A carriage plate travels along the front of a beam, and the cable chain that feeds it lies behind the beam; this part reaches over the beam and pulls the chain's moving end along. From the carriage plate's rear face, the beam begins 36 mm back and is 100 deep, and the chain, 64 wide, has its centre line at 183 and its underside 45 mm above the beam's top. The chain's end is fixed by two M5 screws 36 apart across it. It weighs on the part with about 20 N and resists with up to 30 N along the travel; 30 a year are needed.

An angle bent from one strip does this without a weld: a flange 50 high lies against the carriage plate, and an arm 215 long runs back over the beam and ends flush with the chain's far side. It is laser-cut from S235, bent and painted.

The chain lies on top of the arm, so the arm's thickness comes out of the 45 mm above the beam. At 5 mm it leaves 40 clear. It bends little: 20 N x 183 mm on a section of 66 x 5 gives 13 MPa and a sag of about 0.3 mm. Along the travel the strip stands on its 66 mm width and is far stiffer.

That width also carries the chain's end over some 60 mm of its length; the chain's own 64 mm lie along the arm. Two M6 screws, 36 apart, hold the flange, above the bend where it is flat.

Without holes, neither these screws nor the chain's could go in. So the flange has two holes of 6.6 at y = -18 and 18, 34 above the arm's underside. The arm has two of 5.5 at y = -10, toward the chain's end, 165 and 201 back from the carriage plate's rear face.

CAD program (build123d, mm):

```python
"""Chain tow arm. Reaches back over the beam to the traverse chain's moving end."""

from collections import defaultdict, namedtuple
from functools import cache
from build123d import *

GIRDER_X = -375
Guide = namedtuple("Guide", "rail_w rail_h screw height block_w block_l holes tap")
HG25 = Guide(23, 22, 6, 36, 48, 84, (35, 35), 6)  # the low block, HGL25CA
CARRIAGE_X = GIRDER_X + HG25.height
TOW_T = 5
DRAG_W = 64
X_DRAG = -522
X, Y, Z = Vector(1, 0, 0), Vector(0, 1, 0), Vector(0, 0, 1)
CUT = Mode.SUBTRACT


def at(x, y, z, up=Z, along=None):
    """A place whose z axis points along up, and whose x axis along along."""
    return Location(Plane(origin=(x, y, z), x_dir=along or (Y if abs(up.X) > 0.9 else X), z_dir=up))


def about(size, middle=0):
    return (middle - size / 2, middle + size / 2)


def size_of(span):
    return span[1] - span[0]


def pull(sketch, plane, span, mode=Mode.ADD):
    """Extrudes a flat sketch, laid on plane, over a span of the axis that is square to it."""
    axis = Vector(*(abs(v) for v in plane.z_dir))
    extrude(Pos(axis * span[0]) * plane.location * sketch, amount=size_of(span), dir=axis, mode=mode)


def turned(corners, mode=Mode.ADD):
    """Revolves (radius, z) corners about z."""
    with BuildSketch(Plane.XZ) as half:
        with BuildLine():
            Polyline(*corners, close=True)
        make_face()
    revolve(half.sketch, Axis.Z, mode=mode)


def bend_radius(t):
    return t if t <= 2 else 1.5 * t


def folded(plane, corners, t, span, r=0):
    """Bent sheet: one face follows the corners, the metal lies to their left."""
    line, r = [Vector(*c) for c in corners], r or bend_radius(t)
    ways = [(b - a).normalized() for a, b in zip(line, line[1:])]
    lefts = [Z.cross(w) for w in ways]
    other = [p + (a + b) * (t / (1 + a.dot(b))) for p, a, b in zip(line, lefts[:1] + lefts, lefts + lefts[-1:])]
    with BuildSketch() as section:
        with BuildLine():
            Polyline(*line, *other[::-1], close=True)
        make_face()
        for p, q, a, b in zip(line[1:], other[1:], ways, ways[1:]):
            outer, inner = (p, q) if a.cross(b).Z > 0 else (q, p)
            fillet(section.vertices().sort_by_distance(inner)[0], r)
            fillet(section.vertices().sort_by_distance(outer)[0], r + t)
    pull(section.sketch, plane, span)


Bore = namedtuple("Bore", "kind at along d depth through head sunk pitch", defaults=(True, 0, 0, 0))
HOLES = defaultdict(list)
HOLES["Chain tow arm"] += [Bore("plain", (-TOW_T, y, 34), (1, 0, 0), 6.6, TOW_T) for y in (-18, 18)]  # M6, into the carriage plate
HOLES["Chain tow arm"] += [Bore("plain", (X_DRAG - CARRIAGE_X + d, -10, TOW_T), (0, 0, -1), 5.5, TOW_T) for d in (-18, 18)]  # M5, for the chain's end


def pilot_depth(hole):
    return hole.depth + (0 if hole.through else 2.5 * hole.pitch)


@cache
def cutter(hole):
    """The room that a hole takes, along z from its mouth."""
    r, mouth = hole.d / 2, [(hole.d / 2, 0)]
    if hole.head:
        mouth = [(hole.head / 2, 0)] + ([(hole.head / 2, hole.sunk), (r, hole.sunk)] if hole.sunk else [(r, hole.head / 2 - r)])
    floor = [(r, hole.depth), (0, hole.depth)]
    if hole.kind == "tap" and not hole.through:
        mouth = [(r, -0.01)]
        floor[1:] = [(r - hole.pitch / 2, hole.depth), (r - hole.pitch / 2, pilot_depth(hole)), (0, pilot_depth(hole))]
    with BuildPart() as room:
        turned([(0, mouth[0][1])] + mouth + floor)
    return room.solid()


def drill(piece):
    """Cuts the piece's listed holes: plain, counterbored, countersunk, reamed and tapped."""
    if HOLES[piece]:
        add([at(*hole.at, up=Vector(hole.along)) * cutter(hole._replace(at=None, along=None)) for hole in HOLES[piece]], mode=CUT)


with BuildPart() as part:
    folded(Plane.XZ, [(X_DRAG - DRAG_W / 2 - CARRIAGE_X, 0), (0, 0), (0, 50)], TOW_T, about(66))
    drill("Chain tow arm")

result = part.part
```
